- Connects a plastic balloon-wheel hub to the driven shaft of a pipe crawler.
- Datum: shoulder of the shaft. From there the shaft is 15 mm across and 43.5 long, with a 5 x 5 x 20 key centred at 16 and an M5 thread in its end for a 20 mm washer.
- The hub's flat face lies at 38. Its bore is 36, and four M5 studs stand on a 34 mm radius, each tightened to 3 kN. Round each stud an aluminium sleeve, 8 outside and 5.6 inside, runs through the hub and takes this force to the adapter's face.
- Ribs on the hub leave an 84 mm circle free.
- Peak torque 16.5 N m. Wheel load about 130 N, 72 beyond the hub's face.
- Sewage and grit.
- Four to a crawler, 480 a year.

The wheel's load acts 72 mm beyond the face, so the plastic needs support along its bore as well as at the studs. A 35.9 mm pilot reaches 20 mm into the hub and centres it.

The 82 mm flange stays inside the ribs and is 8 thick, which gives the M5 studs 1.6 diameters of thread. Torque loads each stud sideways with 16.5 / 0.034 / 4 = 121 N. Each sleeve's end, 25.6 mm2, presses on the flange with up to 3000 / 25.6 = 117 MPa, well under the 276 MPa at which 6061-T6 yields.

On the shaft, the key sees 16.5 / 0.0075 = 2200 N over about 2 x 15 mm, or 73 MPa. Aluminium 6061 bears that, so the piece is turned from bar, broached and anodised. The 15 mm bore is 44 long, half a millimetre more than the shaft, so the end washer clamps the adapter against the shoulder. The washer and its screw sit inside the pilot's 28 mm bore.

CAD program (build123d, mm):

```python
"""Wheel adapter. z counts from the crawler's middle plane: the shaft's shoulder, the brief's datum, is at z = 136, and the hub lies toward +z."""

from functools import cache
from math import cos, radians, sin
from build123d import *

WHEEL_Y = 246
DISH_HALF = 72
HUB_BOLT_R = 34
HUB_BORE = 36
HUB_PILOT = 20
ADAPTER_FLANGE = 8
ADAPTER_Y = 136
ADAPTER_END = 180
COUPLING_Y = 56.5
COUPLING_LENGTH = 38
KEYS = {"gear": (4, 8, 12, 38.8), "wheel": (4, 8, 12, COUPLING_Y + 6), "clutch": (3, 12, 10, 17), "pinion": (4, 8, 12, COUPLING_Y + COUPLING_LENGTH - 6),
        "output": (6, 14, 20, 113), "adapter": (5, 20, 15, 152), "lift": (5, 22, 16, 0)}  # DIN 6885 A: width, length, shaft, place along it
X, Y, Z = Vector(1, 0, 0), Vector(0, 1, 0), Vector(0, 0, 1)
CUT = Mode.SUBTRACT


def polar(r, angle, about=(0, 0)):
    return about[0] + r * cos(radians(angle)), about[1] + r * sin(radians(angle))


def ring(r, count=4, start=45, about=(0, 0)):
    return [polar(r, start + 360 * k / count, about) for k in range(count)]


def on(side, level, *points):
    """Places on the face that looks toward side ("+y"), their z out of it. Points are (y, z), (x, z) or (x, y)."""
    k = "xyz".index(side[1])
    out = (X, Y, Z)[k] * (1 if side[0] == "+" else -1)
    return [Plane((*p[:k], level, *p[k:]), Y if k == 0 else X, out).location for p in points or [(0, 0)]]


def rect(a0, a1, b0, b1, r=0):
    return outline((a0, b0, r), (a1, b0, r), (a1, b1, r), (a0, b1, r))


def outline(*corners):
    """A polygon; a third number rounds that corner."""
    area = sum(p[0] * q[1] - q[0] * p[1] for p, q in zip(corners, corners[1:] + corners[:1]))
    with BuildSketch(mode=Mode.PRIVATE) as s:
        Polygon(*[c[:2] for c in corners[::1 if area > 0 else -1]], align=None)
        for c in corners:
            if len(c) > 2 and c[2]:
                fillet(s.vertices().sort_by_distance((*c[:2], 0))[0], c[2])
    return s.sketch


def slab(sketch, axis, start, end, mode=Mode.ADD):
    """Extrudes a sketch of (y, z), (x, z) or (x, y) along the remaining axis."""
    plane = {"x": Plane.YZ.offset(start), "y": Plane.XZ.offset(-start), "z": Plane.XY.offset(start)}[axis]
    extrude([plane * face for face in sketch.faces()], end - start, dir=(X, Y, Z)["xyz".index(axis)], mode=mode)


def spin(*profile, at=(Location(),), mode=Mode.ADD):
    """Revolves a profile of (radius, z) about the z of each place."""
    solid = revolve(Plane.XZ * outline(*profile), Axis.Z, mode=Mode.PRIVATE).solid()
    add([place * solid for place in at], mode=mode)


def stepped(start, steps, lead):
    """Half the section of diameters (d, to z) in a row, chamfered by lead at both ends (negative for a bore)."""
    points = []
    for d, end in steps:
        points += [(d / 2, start), (d / 2, end)]
        start = end
    (r0, z0), (r1, z1) = points[0], points[-1]
    if lead:
        points = [(r0 - lead, z0), (r0, z0 + abs(lead)), *points[1:-1], (r1, z1 - abs(lead)), (r1 - lead, z1)]
    return [(0, z0), *points, (0, z1)]


def shaft(start, *steps, lead=0.3, at=(Location(),)):
    spin(*stepped(start, steps, lead), at=at)


def hollow(start, *steps, lead=0.3):
    spin(*stepped(start, steps, -lead), mode=CUT)


def bore(at, *steps, lead=0.0):
    """Stepped holes (d, to depth) into the faces at these places, their mouths chamfered by lead."""
    points = [(r, -z) for r, z in stepped(0, steps, 0)]
    if lead:
        points[1:2] = [(points[1][0] + lead, 0), (points[1][0], -lead)]
    spin(*points, at=at, mode=CUT)


def keyway_depth(which):
    width, _, d, _ = KEYS[which]
    return d / 2 + 0.4 * width + 0.2


def keyway(which, start, end, turn=0):
    slab(Rot(0, 0, turn) * rect(0, keyway_depth(which), -KEYS[which][0] / 2, KEYS[which][0] / 2), "z", start, end, CUT)


@cache
def make_wheel_adapter():
    with BuildPart() as p:
        face = WHEEL_Y - DISH_HALF
        shaft(ADAPTER_Y, (44, face - ADAPTER_FLANGE), (82, face), (HUB_BORE - 0.1, face + HUB_PILOT), lead=0.6)
        hollow(ADAPTER_Y, (15.02, ADAPTER_END), (28, face + HUB_PILOT))
        keyway("adapter", ADAPTER_Y, ADAPTER_END)
        bore(on("+z", face, *ring(HUB_BOLT_R, start=0)), (5, ADAPTER_FLANGE))
    return p.part


result = make_wheel_adapter()
```
